This part ties a robot joint's output bearing, strain wave gear and housing together. Heights are from the next link's face, into which the joint's output flange sinks 2 mm.

- Bearing outer ring: 85 mm across, 5.5 to 19.5 mm.
- Circular spline: 85 mm across, 42 to 52 mm; the motor case covers it from 47.25 mm.
- Between them turns the gear's cup, 63 mm across. Grease stays in by 66 × 1 mm O-rings in the faces of bearing and spline.
- Eight M4 screws on a 75 mm circle, from 14°, clamp the stack; four 4 mm dowels on that circle, from 36.5° and every 90°, hold the spline.
- Housing: 109 mm bore, with a ledge at 19 mm. Eight M4 screws on a 99 mm circle, from 14°, reach 8 mm below it; one 4 mm dowel at 135°, 51 mm radius.
- A driver must pass to eight 7 mm screw heads below, on a 99 mm circle. They turn with the output, their tops at 9 mm.
- Torque: 195 N m. 9,000 a year.

Bearing and spline must share an axis, and the ring between them is 12.5 mm thick. Such a thick die casting would tend to be porous just where the O-rings seal, so I turn the case from 6061 and mill the lugs.

Two 85 mm seats hold bearing and spline. The 65 mm waist clears the cup by 1 mm and leaves flat faces for the O-rings.

Eight lugs, 9 mm thick, reach out to the housing's bore and centre the case there. They are 21 mm wide, so one has room for the dowel beside its screw. Midway between two lugs there is about 8.4 mm from the driver's axis to either side, and the 90 mm body clears the 7 mm heads by 1 mm. The lugs start at 10 mm, so the heads turn 1 mm below them.

At 195 N m each spline dowel takes 195 / (4 × 0.0375) = 1,300 N, about 103 MPa in shear, without counting friction.

The part in build123d (millimetres):

```python
"""Large gear case. Spaces the output bearing from the circular spline. A driver passes between its lugs to the output flange's screws."""

import math
from build123d import *

LEAD = 0.4
PILOT = 0.05
UNDERSIZE = 0.01  # of the reamer, where a dowel is to sit fast
CLEARANCE = {2: 2.2, 2.5: 2.9, 3: 3.4, 4: 4.5, 5: 5.5, 6: 6.6, 8: 9}
JOINT = dict(
    size=("Large", "Small"),
    # housing and cap
    r=(58, 39), top=(138, 101), branch_z=(74, 54), side=(64, 48), blend=(4, 5),
    cap_screw=(3, 2.5), cap_screw_r=(52.5, 34.5), cap_bevel=(10, 7.5), cap_sink=(6, 5),
    # inside of the housing
    bore=(54.5, 36), lip_seal_r=(56.5, 37.5), lip_seal_w=(4, 2.5), ledge_t=(8, 6), ledge_r=(50.5, 32.5),
    cap_spigot=(55.7, 36.7), cast_bore=(55.2, 36.5), rib=(3.5, 2.6), window_r=(53.2, 34.5), window_half=(44, 28), boss=(4, 3.2),
    # bolt circle of output flange and gear case lugs
    count=(8, 6), screw=(4, 3), screw_r=(49.5, 32), lug_at=(14, 26), lug_w=(21, 13), lug_z=(10, 6.5), lug_t=(9, 7), housing_screw_l=(16, 12),
    flange_r=(54, 35.5), flange_top=(5, 3), flange_screw_l=(16, 10), tap_deep=(10, 7), dowel=(4, 3), dowel_l=(10, 8), lug_dowel_r=(51, 33.4),
    # cable tube, with its seal and bearing in the motor shaft
    pilot_r=(10, 5.5), tube_r=(8.5, 5), tube_bore=(7.5, 4), tube_seal_r=(11.5, 7), tube_ball_r=(11.5, 7.5),
    # crossed roller bearing and strain wave gear, sizes 25 and 14
    cross_r=(42.5, 26), cross_w=(15, 10), roller_r=(29.5, 15.5), roller=(4, 2.5), cross_seal_r=(32, 17), cross_seal_w=(2, 1.4),
    cup_l=(22, 18.5), cup_r=(31.5, 17.7), cup_boss=(20, 11.5), cup_boss_t=(4, 2.5), cup_screw=(6, 3), cup_screw_r=(15, 8.5), cup_screw_l=(25, 16),
    cup_dowel=(4, 2), cup_dowel_r=(17, 9.7), cup_dowel_l=(24, 16), pin_undersize=(UNDERSIZE, 0),
    cam_r=(14, 8.5), nose=(4.5, 3.5), clip_r=(13.3, 8.1), clip_t=(1.5, 1), clip_w=(3.2, 2.3),  # DIN 471, 28 and 17
    spline_r=(42.5, 25), spline_w=(10, 6), gear_screw_r=(37.5, 22), gear_screw_l=(50, 35), gear_thread=(8, 5),
    flange_window=(11, 14), flange_window_at=(31.5, 36), gear_ring=(66, 38), gear_cord=(1, 0.6), spline_dowels=(4, 0),
    # motor, its case, shaft and bearings
    case_r=(45, 28), floor_t=(4, 2.5), stack_z=(67, 48), stack=(16, 8), end_turns=(5.5, 4), stator_r=(42.5, 25), stator_rim=(2.2, 1.6),
    stator_bore=(31.5, 17.5), rotor_bore=(25.5, 13), journal=(15, 10), ball_r=(21, 13.5), ball_w=(7, 4), seal_r=(18.5, 12.5), seal_w=(4, 3),
    shoulder=(16.3, 11), shaft_end=(14, 9.5), shaft_bore=(10.5, 6.25), flat=(1, 0.5), washer_h=(2, 1.4), washer_t=(0.5, 0.3), washer_bore=(17.5, 11.6),
    # the fixed rear bearing: its retainer, and its snap ring, SW 30 and SW 20
    lip_r=(19.5, 12.5), retainer_r=(29, 17.4), retainer_t=(2, 1.5), retainer_screw=(3, 2), retainer_screw_r=(25.5, 15.5), retainer_screw_l=(8, 6),
    snap_r=(14.5, 9.6), snap_t=(1.5, 1.2), snap_w=(2.3, 1.75), snap_groove=(1.6, 1.5),
    # rear plate, brake, encoders and board
    plate_top=(95, 65), plate_t=(5, 4), pin=(3, 2.5), pillar_r=(45.5, 27.7), pillar_l=(25, 19), pillar_stud=(8, 6), pillars=(4, 3), pillar_at=(0, 72), lobe=(3.2, 2.8),
    brake_r=(36, 21), brake_l=(17, 11), brake_screw_r=(32, 18), brake_screw_l=(18, 12), motor_ring=(27, 19), output_ring=(20, 12.5),
    pole_pairs=({"motor": 64, "output": 46}, {"motor": 44, "output": 28}),
    board_r=(45, 28.5), board_dowel=(3, 2), board_dowel_r=(39.5, 22.5), board_dowel_l=(35, 26), motor_at=(120, 125), brake_at=(305, 280), lead_notch=(7, 6),
    side_tie=((35.5, 15), (21.5, 10.5)), middle_tie=(13.5, 9.5), tie_slot=((5, 2), (3.5, 1.5)), tie_bridge=(4, 3),
    # the board's power sockets: the middle of the pins, and the way of the mouth
    middle_plug=((20, 29.5, 180), (16.5, 17, 180)), side_plug=((28, -20, 90), (14.5, -15.5, 90)), motor_plug=((-29, -20, 90), (-18.8, -13, 90)),
)
CAP_T = 2.5
PLATE_PILOT, READ_HEAD, READ_GAP, RING_STEP = 1.5, 0.9, 0.4, 0.25  # the read head is a DFN-16 to JEDEC MO-229
ENCODER_BOARD_T = 0.8
SOLDER = 0.05
TUBE_BALL_W = 4
HUB_GAP = 0.6
POLE = 1.28
TRACK_GAP = 3.6
RING_DISC = 1
RING_GAP = 0.5
SPLINE_DOWEL = 4
LUG_DOWEL_AT = 135
LARGE, SMALL = (type("Joint", (), {name: pair[i] for name, pair in JOINT.items()}) for i in (0, 1))
for j in (LARGE, SMALL):  # heights that follow from these
    j.rim = j.top - CAP_T
    j.lug_middle = j.lug_at - (j.lug_at - LUG_DOWEL_AT) % (360 / j.count) / 2
    j.ledge_z = j.lug_z + j.lug_t
    j.cup_z = j.flange_top + j.cross_w
    j.spline_z = j.cup_z + j.cup_l
    j.floor_z = j.spline_z + j.spline_w
    j.nose_z = j.spline_z - j.nose
    j.skirt = j.spline_w / 2 - 0.25
    j.gear_seat = j.floor_z + j.gear_thread - j.gear_screw_l
    j.washer_z = j.floor_z + j.seal_w + 0.5
    j.front_z = j.washer_z + j.washer_h
    j.retainer_z = j.stack_z + j.stack + HUB_GAP
    j.rear_z = j.retainer_z + j.retainer_t
    j.snap_z = j.rear_z + j.ball_w
    j.plate_z = j.plate_top - j.plate_t
    j.case_top = j.plate_z + PLATE_PILOT
    j.brake_top = j.plate_top + j.brake_l
    j.hub_top = j.brake_top - 6
    j.hub_r = j.shaft_end + 1.75
    j.board_z = j.plate_top + j.pillar_l
    j.encoder_board_z = j.board_z - SOLDER - ENCODER_BOARD_T
    j.head_z = j.encoder_board_z - SOLDER
    j.ring_top = j.head_z - READ_HEAD - READ_GAP
    j.web_z = j.brake_top + RING_GAP
    j.shaft_top = j.ring_top - RING_DISC - RING_GAP
    j.tube_ball_z = j.web_z - HUB_GAP - TUBE_BALL_W
    j.pin_oversize = UNDERSIZE - j.pin_undersize  # the 2 mm dowels are oversize, instead of their holes undersize
    j.ring_bore = {"motor": j.shaft_end, "output": j.tube_r - RING_STEP}
    j.track = {name: pairs * POLE / math.pi - TRACK_GAP / 2 for name, pairs in j.pole_pairs.items()}  # between the master and the nonius track


def polar(r, angle, z=0):
    return Vector(r * math.cos(math.radians(angle)), r * math.sin(math.radians(angle)), z)


def broken(corners):
    """Corners (r, z) as they are; (r, z, c) is chamfered by c."""
    points = []
    for i, (r, z, *c) in enumerate(corners):
        for other in (corners[i - 1], corners[(i + 1) % len(corners)]) if c else ():
            share = c[0] / math.dist((r, z), other[:2])
            points.append((r + (other[0] - r) * share, z + (other[1] - z) * share))
        points += [] if c else [(r, z)]
    return points


def section(*corners, plane=Plane.XZ):
    """Half the section of a round body, through corners (r, z)."""
    with BuildSketch(plane) as half:
        with BuildLine():
            Polyline(*broken(corners), close=True)
        make_face()
    return half.sketch


def circle_of(r, count, start=0, z=0):
    return [Location(polar(r, start + 360 / count * i, z), (0, 0, start + 360 / count * i)) for i in range(count)]


def flange_holes(j, z=0, start=0):
    return circle_of(j.screw_r, j.count, start, z)


def lug_holes(j, z=0):
    return flange_holes(j, z, j.lug_at)


def lug_dowel(j, z=0):
    return Pos(polar(j.lug_dowel_r, LUG_DOWEL_AT, z))


def spline_dowels(j, z=0):
    return circle_of(j.gear_screw_r, j.spline_dowels, j.lug_at + 180 / j.count, z)


def gear_holes(j, z=0):
    return circle_of(j.gear_screw_r, j.count, j.lug_at, z)


LUG_ROOT = 3.5


def gear_case_section(j):
    top, waist = j.spline_z + j.skirt, j.cup_r + 1
    outside = [(j.bore - PILOT, j.lug_z, LEAD), (j.bore - PILOT, j.ledge_z, LEAD), (j.case_r, j.ledge_z), (j.case_r, top, LEAD)]
    inside = [(j.cross_r, j.lug_z, LEAD), (j.cross_r, j.cup_z - 0.5), (waist, j.cup_z - 0.5), (waist, j.spline_z), (j.spline_r, j.spline_z), (j.spline_r, top, LEAD)]
    return outside + inside[::-1]


def lug_outline(j):
    with BuildSketch() as star:
        Circle(j.case_r)
        with PolarLocations(j.screw_r, j.count, j.lug_middle):
            Rectangle(20, j.lug_w)
        fillet([v for v in star.vertices() if abs(Vector(v).length - j.case_r) < 0.01 and abs(v.Y) > 0.001], LUG_ROOT)
    return star.sketch


L = LARGE
j = L

with BuildPart() as case:
    revolve(section(*gear_case_section(j)))
    extrude(lug_outline(j), amount=j.top, mode=Mode.INTERSECT)
    with Locations(*lug_holes(j)):
        Hole(j.screw / 2)
    with Locations(lug_dowel(j)):
        Hole((j.dowel - UNDERSIZE) / 2)
    with Locations(*gear_holes(j)):
        Hole(CLEARANCE[j.screw] / 2)
    if j.spline_dowels:
        with Locations(*spline_dowels(j)):
            Hole((SPLINE_DOWEL - UNDERSIZE) / 2)

result = case.part
```
